Dust and splashed water must stay out of a wrist joint where its plastic cap meets the cast housing (IP54). The seam is a flat plane, tilted 22.5° to the joint's cross-section. Both pieces have nearly the same near-oval outline there, about 86 × 80 mm. The joint's sides cross the 2 mm gap between them aslant, so, seen square to the seam, the cap's outline lies about 0.8 mm further toward the high end than the housing's. The housing offers a land a good 4 mm wide; the cap's rim covers the outer 2 mm of it.

Four pillars carry the cap and hold the two faces 2 mm apart, give or take a few tenths. At the lowest point of the seam the cap's rim has a gate scar that reaches 0.5 mm in from the outline. The cap comes off for service, and the seal should then stay on the housing. 1,800 a year are needed.

The pillars fix the gap, so the seal has to be soft enough to follow it without lifting the cap. Closed-cell foam 3 mm thick is squeezed to 2 mm; a gap that is a few tenths wider still leaves it compressed. A self-adhesive face keeps it on the housing.

The band runs from 0.2 to 3.8 mm inside the outline halfway up the gap, measured square to the joint's axis. It stays all but out of sight and lies on the land, save for 0.1 mm that hangs over at the high end. It covers all but the outer 0.2 mm of the cap's rim along the sides, and all but 0.55 mm at the high end. It is a flat shape of one thickness, so a steel-rule die cuts it from sheet.

At the low end a straight cut (`GATE_ROOM`) takes 1.5 mm off the outer edge, to keep the foam off the gate scar, which would otherwise hold the rim off it. A cut of 0.5 mm would fall short: the foam would start 0.7 mm in from the outline halfway up the gap, but only 0.25 mm in from the cap's own, so the scar would still press on its outer 0.25 mm. With 1.5 mm off, the foam starts 1.25 mm in from the cap's outline. That clears the scar even when the cap, coming down along the joint's axis, first touches the foam, and still leaves 0.9 mm of the rim's width on foam.

The part in FreeCAD (millimetres):

```python
"""Small gasket."""

import math
import FreeCAD as App
import Part
from FreeCAD import Vector

SEAM_SLANT = 22.5
GASKET, GASKET_GAP = 3, 2
GASKET_EDGES = (0.2, 3.8)  # behind the outer skin
GATE_ROOM = 1.5  # off the low end, where the cap's outline lies further in than the one the band is drawn from

rows = ((-57.5, 43, 2), (-51, 43, 2), (-44, 43, 2), (-37, 43, 2), (-30, 42.6, 2), (-24, 41.7, 2), (-18, 41.1, 2), (-10, 41, 2), (0, 41, 2), (10, 41, 2),
        (20, 41, 2), (33, 40.5, 2.03), (48, 39.7, 2.08), (58, 39, 2.14), (68, 38.3, 2.2), (75, 37.8, 2.25), (82, 37.2, 2.3))
seam = 42


def sin(angle):
    return math.sin(math.radians(angle))


def cos(angle):
    return math.cos(math.radians(angle))


def polar(r, angle, z=0):
    return Vector(r * cos(angle), r * sin(angle), z)


def hoop(points):
    curve = Part.BSplineCurve()
    curve.interpolate(Points=points, PeriodicFlag=True, Parameters=[float(i) for i in range(len(points) + 1)])
    return Part.Wire([curve.toShape()])


def rounded_square(z, half, fullness):
    return hoop([polar(half / (abs(cos(a)) ** fullness + abs(sin(a)) ** fullness) ** (1 / fullness), a, z) for a in range(180, 540, 10)])


def barrel(rows):
    return Part.makeLoft([rounded_square(*row) for row in rows], True, False, False, 8)


def slimmer(rows, by):
    return tuple((z, half - by, fullness) for z, half, fullness in rows)


def seam_plane(lift=0):
    slant = App.Placement(Vector(0, 0, seam), App.Rotation(Vector(0, 1, 0), -SEAM_SLANT))
    return slant * App.Placement(Vector(0, 0, lift), App.Rotation())


def section(solid, plane):
    """Cross-section of the solid on the plane, laid flat in XY."""
    flat = solid.transformed(plane.inverse().toMatrix())
    return flat.common(Part.makePlane(200, 200, Vector(-100, -100, 0))).Faces[0]


def rim_gasket(outer, inner, thick):
    band = outer.cut(inner).Faces[0].extrude(Vector(0, 0, thick))
    low = outer.optimalBoundingBox(False, False).XMin
    return band.cut(Part.makeBox(10 + GATE_ROOM, 200, thick + 2, Vector(low - 10, -100, -1)))


plane = seam_plane(GASKET_GAP / 2)

result = rim_gasket(*[section(barrel(slimmer(rows, by)), plane) for by in GASKET_EDGES], GASKET)
Part.show(result)
```
